The hollow foot of a bench robot is open underneath. This part closes the opening and carries a small circuit board inside. Positions are in mm from the robot's vertical axis, x forward, y across.

- Opening: x = −143 to 50, y = ±47, with rounded corners.
- Round it is a flat face, recessed 4 mm above the bench and 116 wide. Nothing may touch the bench.
- The face has M3 threads, 5.5 deep, at x = −132, −45 and 42, y = ±52.
- The board is 76 x 60, centred at (−17, 8), with its four holes 68 x 52 apart. Its solder side needs 5 mm of air.
- Board and battery weigh less than 100 g; there is no other load.
- Indoors, with dust and some oil mist.
- The yearly quantity is 500.

Only 4 mm lies between the mounting face and the bench, and the screw heads need part of it. A 1.5 mm sheet with 1.65 mm button heads leaves 4 − 1.5 − 1.65 = 0.85 mm. A 3 mm plate would stand the robot on its screws.

With so little load, 1.5 mm is stiff enough. I choose 5052-H32 aluminium, laser cut flat and painted, with no bends.

The plate measures 206 x 113 mm. It overlaps the opening by 5 mm at the rear, 8 mm at the front and 9.5 mm at the sides, and has 1.5 mm of room on each side of the recess. Six 3.4 mm holes take the M3 screws.

Four 4.2 mm holes, 68 x 52 mm apart, take clinched M3 standoffs 8 mm long. These hold the board 6.5 mm above the sheet, and the board comes out together with the plate.

The part in CadQuery (millimetres):

```python
"""Bottom plate. The origin lies on the robot's vertical axis, x forward, y to the robot's right, z down.
The face at z = 0 lies against the foot, and the standoffs rise from it toward -z."""

import cadquery as cq

CLEAR = {3: 3.4, 4: 4.5, 5: 5.5, 6: 6.6, 8: 9}
BOTTOM_X, BOTTOM_Z, BOTTOM_T = (-148, 58), 56.5, 1.5
BOARD = (-17, 8)
BOARD_HOLES = (34, 26)

BOTTOM_SCREWS = [(x, side * (BOTTOM_Z - 4.5)) for side in (-1, 1) for x in (-132, -45, 42)]

plate = (
    cq.Workplane("XY")
    .center(sum(BOTTOM_X) / 2, 0)
    .rect(BOTTOM_X[1] - BOTTOM_X[0], 2 * BOTTOM_Z)
    .extrude(BOTTOM_T)
    .edges("|Z")
    .fillet(6)
)

plate = (
    plate.faces(">Z")
    .workplane(origin=(0, 0, 0))
    .pushPoints(BOTTOM_SCREWS)
    .hole(CLEAR[3])
)

# STANDOFFS
plate = (
    plate.faces(">Z")
    .workplane(origin=(*BOARD, 0))
    .rarray(2 * BOARD_HOLES[0], 2 * BOARD_HOLES[1], 2, 2)
    .hole(4.2)
)

result = plate
```
